End piece for the lower end of a lift's guide post.

- Post: 30 mm, with an M8 thread 20 deep in its end face.
- Upper stop: the piece must catch on a bronze bush flange, 46 across with a 30 mm bore, that sits in a 50 mm hole. Up to 7.5 kN if the drive runs on.
- Switch target: on one of the three posts, two M12 inductive switches of 2 mm range look at its side, their faces 22 mm from the post's axis. They report when its lower edge passes.
- Room below: at the bottom of the travel the post's end is 15 mm above a battery.
- Number: 600 a year.

Fifteen millimetres to the battery rules out a screw head below the part. I make the collar 12 mm thick and sink an M8 countersunk screw into it, which leaves 3 mm of air.

The diameter has to suit both jobs. At 42 mm it overlaps the bush flange by 6 mm all round, passes into the 50 mm hole with 4 to spare, and leaves a gap of 1 mm to the switches, half their range. Being round, it needs no aligning.

At the upper stop the screw takes the whole 7.5 kN: 7,500 / 36.6 mm² = 205 MPa, well within a grade 8.8 screw. Some 7 mm of steel remains above the countersink.

It is turned from C45 bar, which the switches see at full range, and blackened. The edges have only 0.5 mm chamfers, so the lower one gives a clear switching point.

The part in build123d (millimetres):

```python
"""Stop collar. The lift's upper stop, and the target of its limit switches."""

from build123d import *

GUIDE_HEAD_D = 42
COLLAR_L = 12
LEAD_IN = 0.5
CLEAR = {3: 3.4, 4: 4.5, 5: 5.5, 6: 6.6, 8: 9, 10: 11}
HEADS = {"ISO4762": {3: (5.5, 3, 2.5), 4: (7, 4, 3), 5: (8.5, 5, 4), 6: (10, 6, 5), 8: (13, 8, 6), 10: (16, 10, 8)},
         "ISO7380": {3: (5.7, 1.65, 2), 4: (7.6, 2.2, 2.5), 5: (9.5, 2.75, 3), 6: (10.5, 3.3, 4), 8: (14, 4.4, 5)},
         "ISO10642": {6: (13.44, 3.72, 4), 8: (17.92, 4.96, 5), 10: (22.4, 6.2, 6)}}  # across, high, key
STANDING = (Align.CENTER, Align.CENTER, Align.MIN)


def pierce(places, d, depth):
    """Holes along -z of each place."""
    with Locations(*[p * Pos(0, 0, -depth) for p in places]):
        Cylinder(d / 2, depth + 1, align=STANDING, mode=Mode.SUBTRACT)


def countersunk(places, size, depth):
    across = HEADS["ISO10642"][size][0]
    pierce(places, CLEAR[size], depth)
    with Locations(*[p * Pos(0, 0, (size - across) / 2) for p in places]):
        Cone(size / 2, across / 2, (across - size) / 2, align=STANDING, mode=Mode.SUBTRACT)


def underneath(points, z):
    return [Pos(x, y, z) * Rot(180, 0, 0) for x, y in points]


def turned(*profile):
    """A body of revolution through (diameter, z) corners; a third number chamfers that corner."""
    with BuildSketch(Plane.XZ) as s:
        Polygon(*[(p[0] / 2, p[1]) for p in profile], align=None)
        for d, z, size in (p for p in profile if len(p) == 3):
            chamfer(s.vertices().sort_by_distance((d / 2, z, 0))[0], size)
    revolve(s.sketch, Axis.Z)


with BuildPart() as p:
    turned((0, 0), (GUIDE_HEAD_D, 0, LEAD_IN), (GUIDE_HEAD_D, COLLAR_L, LEAD_IN), (0, COLLAR_L))
    countersunk(underneath([(0, 0)], 0), 8, COLLAR_L)

result = p.part
```
